This frame carries all parts of an indoor two-wheel robot; positions are in mm from the floor under the axle's middle (x forward, y left, z up). Two motors lie along y at z 23.5 (cans 15.5 across, 12 over level flats, |y| 12 to 30.75, dimples 1.6x5, 0.5 deep, at (±2.3,±23.5)) under a cover with 2.5 mm screws at (±9.1,±20.5); a 26x55 battery centres on (26.3,-3.6), held by 20x50 hook-and-loop tape under it; a circuit board (the carrier, 50x51, centred on (68,-6.5)) at z 12.3, its leads 0.8 below, has screws at (56.6,-21), (76.1,-14), (72,14.5); an encoder board screws on at x -13.25, y -24.5, z 18.9 and 26.3; the nose holds a bar above z 10.5 and a sensor spacer below z 7.5 by screws at (121.4,±35.56), (116.4,10.2), (116.4,-19.8), with eleven pins rising at (122.3,-4.8) and the spacer's key, 3.6x8 and 1 high, at (114.6,-4.8). Loads: 45 N down at (76,-12), 16.5 N down on the eleven pins, 50 N on the cover, 100 N rearward at the nose; 300 a year.

Many interfaces and only 300 a year point to one PLA print, made on its flat underside so that the motor seats open upward.

- **Motors:** each seat is 15.7 mm wide with a flat floor at z 17.5. Keys 0.4 mm high enter the dimples and stop the can along the axle. The cover's screws pass the cans in grooves and bite in the 10 mm solid base below.
- **Deck:** it is 3 mm thick, with edge rails 1.6 mm higher for stiffness. A rim keeps the battery from sliding forward.
- **Circuit board:** bosses and four rests stand 1.8 mm high. They leave 1 mm under the clipped leads and take the plugging force.
- **Nose:** 3 mm is too little thread for the spacer's screws, so two pegs rise 2.4 mm around them and also locate the bar. A tab 20 x 1.6 mm meets the wall first, at 100 / 32 = 3.1 MPa.

The model, in CadQuery:

```python
"""Chassis. Heights are from its underside, which lies 7.5 above the floor; x and y are as in the brief."""

import math

import cadquery as cq

WHEEL_D = 47
AXLE = WHEEL_D / 2
GEARBOX_L = 10.5
CAN_D = 15.5
CAN_FLATS = 12
ARMATURE_Z = -22
ARMATURE_L = 8.5
DIMPLE_SIZE = (1.6, 5)
DIMPLE_PITCH = 4.6
DIMPLE_Z = ARMATURE_Z + ARMATURE_L / 2
DECK_Z, DECK_T, DECK_W, DECK_TAIL = 7.5, 3, 70.4, -14
BLOCK_L, BLOCK_W, TOWER_H, WINDOW_W = 23.5, 61.5, 22.6, 26
GEARBOX_Y = BLOCK_W / 2 + GEARBOX_L
COVER_SCREWS = (18.2, 41)
PLAY = 0.2
LEAD_IN = 0.4
SEAT_KEY_H = 0.4
SEAT_W = CAN_D + PLAY
SEAT_Z = AXLE - CAN_FLATS / 2
BAY_END, BAY_W, RIM_W, RIM_H = 41.7, 84.6, 2.2, 6
RAIL_W, RAIL_H = 2.7, 4.6
NOSE_START, NOSE_END, NOSE_W, NOSE_FLARE = 114, 134.3, 81, 4
TAB_L, TAB_W, TAB_T = 2.2, 20, 1.6
SLOT_X, SLOT_Y, SLOT_W = (58, 111.5), 23, 5
OPENING_X, OPENING_W = (88, 111.5), 12.6  # its rear end lies under the carrier
CARRIER_BOSS_D, BOSS_H = 5.6, 1.8  # leaves 1 mm under the carrier's clipped leads
M2_HOLE = 2.3
COVER_HOLE, COVER_PILOT, TAPPING_HOLE, PILOT_HOLE = 2.7, 2, 2.4, 1.7  # for thread-forming screws of 2.5 and 2.2
BAR_MIDDLE = 112.5
PEG_X, PEG_PITCH, PEG_D, PEG_H = 116.4, 30, 4.8, 2.4  # two pegs on the deck locate the bar and take the spacer's screws
PITCH = 2.54
ARRAY_SCREW_X = 121.4
ARRAY_SCREW_PITCH = 71.12
SPACER_BACK = 112.8
SPACER_KEY = (3.6, 8, 1)
RISER_AT = (122.3, -4.8)
RISER_SLOT = (4.4, 30.5)
PACK_AT = (26.3, -3.6)
PAD_SIZE = (20, 50)
PAD_RECESS = 0.6
CARRIER_SCREWS = [(56.6, -21), (76.1, -14), (72, 14.5)]
CARRIER_RESTS, REST_W = [(45, 16), (90.4, 16), (90.4, -14), (45, -8)], 2.4
ENCODER_AT = (-30, 22.6)
ENCODER_SIZE = (30, 13.4)
ENCODER_SCREWS = [(-5.5, -3.7), (-5.5, 3.7)]
ENCODER_PAD_T, ENCODER_PAD_W = 1.5, 10
BASE = (True, True, False)


def row(ways, pitch=PITCH):
    """Offsets of evenly spaced pins from their middle."""
    return [(k - (ways - 1) / 2) * pitch for k in range(ways)]


def along_y(at, ways, pitch=PITCH):
    return [(at[0], at[1] + d) for d in row(ways, pitch)]


COVER_HOLES = [(x, y) for y in row(2, COVER_SCREWS[1]) for x in row(2, COVER_SCREWS[0])]
ARRAY_HOLES = along_y((ARRAY_SCREW_X, 0), 2, ARRAY_SCREW_PITCH)
PEGS_AT = along_y((PEG_X, RISER_AT[1]), 2, PEG_PITCH)
SPACER_KEY_AT = (SPACER_BACK + SPACER_KEY[0] / 2, RISER_AT[1])
ENCODER = cq.Plane(
    origin=(-BLOCK_L / 2 - ENCODER_PAD_T, ENCODER_AT[0], ENCODER_AT[1] - DECK_Z),
    xDir=(0, -1, 0),
    normal=(-1, 0, 0),
)

front, axle, floor = BLOCK_L / 2, AXLE - DECK_Z, SEAT_Z - DECK_Z

# Deck: motor platform, battery bay, waist and nose
half = [(DECK_TAIL, BLOCK_W / 2), (front, BLOCK_W / 2), (front, BAY_W / 2), (BAY_END, BAY_W / 2), (BAY_END, DECK_W / 2),
        (NOSE_START, DECK_W / 2), (NOSE_START, NOSE_W / 2), (NOSE_END, NOSE_W / 2)]
chassis = (
    cq.Workplane("XY")
    .polyline([(x, -y) for x, y in half] + half[::-1])
    .close()
    .extrude(DECK_T)
    .edges("|Z")
    .filter(lambda e: abs(e.Center().x - NOSE_START) < 0.01 and abs(e.Center().y) < DECK_W / 2 + 0.01)
    .fillet(NOSE_FLARE)
    .edges("|Z")
    .filter(lambda e: abs(e.Center().y) > NOSE_W / 2 - 0.01 and e.Center().x > BAY_END + 1)
    .fillet(1)
)
chassis = chassis.union(
    cq.Workplane("XY", origin=(NOSE_END + TAB_L / 2, 0, 0)).box(TAB_L, TAB_W, TAB_T, centered=BASE)
)

# Rim of the battery bay, and the two edge rails
rim = (
    cq.Workplane("XY", origin=((front + BAY_END) / 2, 0, 0))
    .rect(BAY_END - front, BAY_W)
    .rect(BAY_END - front - 2 * RIM_W, BAY_W - 2 * RIM_W)
    .extrude(RIM_H)
    .cut(cq.Workplane("XY").box(BLOCK_L + 4 * RIM_W, BLOCK_W + 2, RIM_H, centered=BASE))
)
rail_end = BAR_MIDDLE - 0.2
rails = (
    cq.Workplane("XY")
    .pushPoints(along_y(((BAY_END + rail_end) / 2, 0), 2, DECK_W - RAIL_W))
    .rect(rail_end - BAY_END, RAIL_W)
    .extrude(RAIL_H)
)
chassis = chassis.union(rim).union(rails)

# Motor towers, the right one with a pad for the encoder board
towers = (
    cq.Workplane("XY")
    .pushPoints(along_y((0, 0), 2, (BLOCK_W + WINDOW_W) / 2))
    .rect(BLOCK_L, (BLOCK_W - WINDOW_W) / 2)
    .extrude(TOWER_H)
)
encoder_pad = cq.Workplane("XY", origin=(-front - ENCODER_PAD_T, -BLOCK_W / 2, 0)).box(
    ENCODER_PAD_T, ENCODER_PAD_W, ENCODER_AT[1] + ENCODER_SIZE[1] / 2 - DECK_Z, centered=False
)
chassis = chassis.union(towers).union(encoder_pad)

# Seats with a flat floor and a lead-in
seat_r = SEAT_W / 2
seat_angle = math.asin((axle - floor) / seat_r)
floor_x = seat_r * math.cos(seat_angle)
arc_x, arc_z = seat_r * math.cos(seat_angle / 2), axle - seat_r * math.sin(seat_angle / 2)
seats = (
    cq.Workplane("XZ")
    .moveTo(-floor_x, floor)
    .lineTo(floor_x, floor)
    .threePointArc((arc_x, arc_z), (seat_r, axle))
    .lineTo(seat_r, TOWER_H - LEAD_IN)
    .lineTo(seat_r + 2 * LEAD_IN, TOWER_H + LEAD_IN)
    .lineTo(-seat_r - 2 * LEAD_IN, TOWER_H + LEAD_IN)
    .lineTo(-seat_r, TOWER_H - LEAD_IN)
    .lineTo(-seat_r, axle)
    .threePointArc((-arc_x, arc_z), (-floor_x, floor))
    .close()
    .extrude(BLOCK_W / 2, both=True)
)
chassis = chassis.cut(seats)

# The cover's screws pass the cans in grooves and bite in the solid base below them
at_floor = cq.Workplane("XY", origin=(0, 0, floor))
grooves = (
    at_floor.pushPoints(along_y((0, 0), 2, COVER_SCREWS[1]))
    .slot2D(COVER_SCREWS[0] + COVER_HOLE, COVER_HOLE)
    .extrude(TOWER_H)
)
chassis = (
    chassis.cut(grooves)
    .copyWorkplane(cq.Workplane("XY", origin=(0, 0, floor)))
    .pushPoints(COVER_HOLES)
    .cskHole(COVER_PILOT, COVER_HOLE - 0.1, 60, floor)
)

# Two keys on each floor rise into the can's dimples and stop it along the axle
seat_keys = (
    cq.Workplane("XY", origin=(0, 0, floor))
    .rarray(DIMPLE_PITCH, 2 * (GEARBOX_Y + DIMPLE_Z), 2, 2)
    .rect(*[size - PLAY for size in DIMPLE_SIZE])
    .extrude(SEAT_KEY_H)
)
chassis = chassis.union(seat_keys)

# Windows, and the slot for the line sensor's header
opening = cq.Workplane("XY", origin=(sum(OPENING_X) / 2, 0, 0)).box(
    OPENING_X[1] - OPENING_X[0], OPENING_W, DECK_T, centered=BASE
)
windows = (
    cq.Workplane("XY")
    .pushPoints(along_y((sum(SLOT_X) / 2, 0), 2, 2 * SLOT_Y))
    .rect(SLOT_X[1] - SLOT_X[0], SLOT_W)
    .extrude(DECK_T)
    .union(opening)
    .edges("|Z")
    .fillet(0.6)
)
riser_slot = cq.Workplane("XY", origin=(*RISER_AT, 0)).box(*RISER_SLOT, DECK_T, centered=BASE)
chassis = chassis.cut(windows).cut(riser_slot)

# Recess for the battery's tape, bosses and rests under the carrier, and the bar's pegs
recess = cq.Workplane("XY", origin=(*PACK_AT, DECK_T - PAD_RECESS)).box(
    *[size + 1 for size in PAD_SIZE], PAD_RECESS, centered=BASE
)
bosses = cq.Workplane("XY").pushPoints(CARRIER_SCREWS).circle(CARRIER_BOSS_D / 2).extrude(DECK_T + BOSS_H)
rests = cq.Workplane("XY").pushPoints(CARRIER_RESTS).rect(REST_W, REST_W).extrude(DECK_T + BOSS_H)
pegs = (
    cq.Workplane("XY")
    .pushPoints(PEGS_AT)
    .circle(PEG_D / 2)
    .extrude(DECK_T + PEG_H)
    .faces(">Z")
    .edges()
    .chamfer(LEAD_IN)
)
chassis = chassis.cut(recess).union(bosses).union(rests).union(pegs)

# Screw holes and the pocket for the spacer's key, each with its lead-in
chassis = (
    chassis.copyWorkplane(cq.Workplane("XY", origin=(0, 0, DECK_T + BOSS_H)))
    .pushPoints(CARRIER_SCREWS)
    .cskHole(PILOT_HOLE, TAPPING_HOLE, 90, DECK_T + BOSS_H)
)
for holes, d in ((PEGS_AT, PILOT_HOLE), (ARRAY_HOLES, M2_HOLE)):
    chassis = (
        chassis.copyWorkplane(cq.Workplane("YX"))
        .pushPoints([(y, x) for x, y in holes])
        .cskHole(d, d + 2 * LEAD_IN, 90, DECK_T + PEG_H)
    )
key_l, key_w, key_h = [size + PLAY for size in SPACER_KEY]
key_x, key_y = SPACER_KEY_AT
chassis = (
    chassis.cut(cq.Workplane("XY", origin=(key_x, key_y, 0)).box(key_l, key_w, key_h, centered=BASE))
    .edges(
        cq.selectors.BoxSelector(
            (key_x - key_l / 2 - 0.1, key_y - key_w / 2 - 0.1, -0.1),
            (key_x + key_l / 2 + 0.1, key_y + key_w / 2 + 0.1, 0.1),
        )
    )
    .chamfer(LEAD_IN)
)
chassis = (
    chassis.copyWorkplane(cq.Workplane(ENCODER))
    .pushPoints(ENCODER_SCREWS)
    .cskHole(PILOT_HOLE, TAPPING_HOLE, 90, front - 3)
)

result = chassis
```
